A small basin hangs in the top of a robot's disinfectant tank, and ultrasonic discs turn its liquid into mist. This part is the basin's upright wall.

Datum: the tank's top face, at the middle of a 184 mm round opening through which the basin is lowered. A floor plate closes the wall 97.9 mm below the datum. A flange rests on top of it, 2 mm above the datum. Both are plastic, are joined to it for good without leaks, and are cut to suit your wall.

Inside stand the disc unit, whose foot reaches 72 mm from the middle, and an overflow pipe that reaches 80 mm. From above, an air baffle hangs into the wall to 22 mm below the datum; its corners reach 83.2 mm from the middle.

Liquid stands 63 mm deep: dilute hydrogen peroxide or hypochlorous acid. The wall also carries discs, pump and liquid, about 3 kg. Number needed: 200 a year.

A round wall between 167 and 184 mm across, open at both ends, is a piece of pipe. So I look for a stock size before thinking of any mould.

Polypropylene pipe comes in 180 mm with a 4.4 mm wall. It leaves 2 mm all round in the tank's opening, enough for the pipe's own tolerance. Inside it measures 171 mm, so the baffle's corners keep about 2.4 mm of space, the overflow pipe about 6 mm and the disc unit's foot more than 13 mm.

Polypropylene resists both disinfectants and can be welded with hot air and filler rod. Floor and flange in the same plastic then make a tight basin without glue or seals.

The load hardly matters: 3 kg hangs on a ring of about 2,400 mm², or some 0.01 MPa.

The length is 99.9 mm, from the floor plate to the underside of the flange. Two square saw cuts are all the work, because floor and flange simply lie against the ends and need no fit.

CAD program (CadQuery, mm):

```python
"""Basin wall. z = 0 is its lower end, on the floor plate; the datum, the tank's top face, lies at z = 97.9."""

import cadquery as cq

BASE_TOP = 250
DRIP_WALL = 1.9
TANK = (280, 300, 330)
TANK_Z = BASE_TOP + DRIP_WALL
TANK_TOP = TANK_Z + TANK[2]
BASIN_D = 180
BASIN_WALL = 4.4
BASIN_FLOOR = 484
GASKET_SET = 2
FLANGE_Z = TANK_TOP + GASKET_SET

d = BASIN_D
t = BASIN_WALL
length = FLANGE_Z - BASIN_FLOOR

result = cq.Workplane("XY").circle(d / 2).circle(d / 2 - t).extrude(length)
```
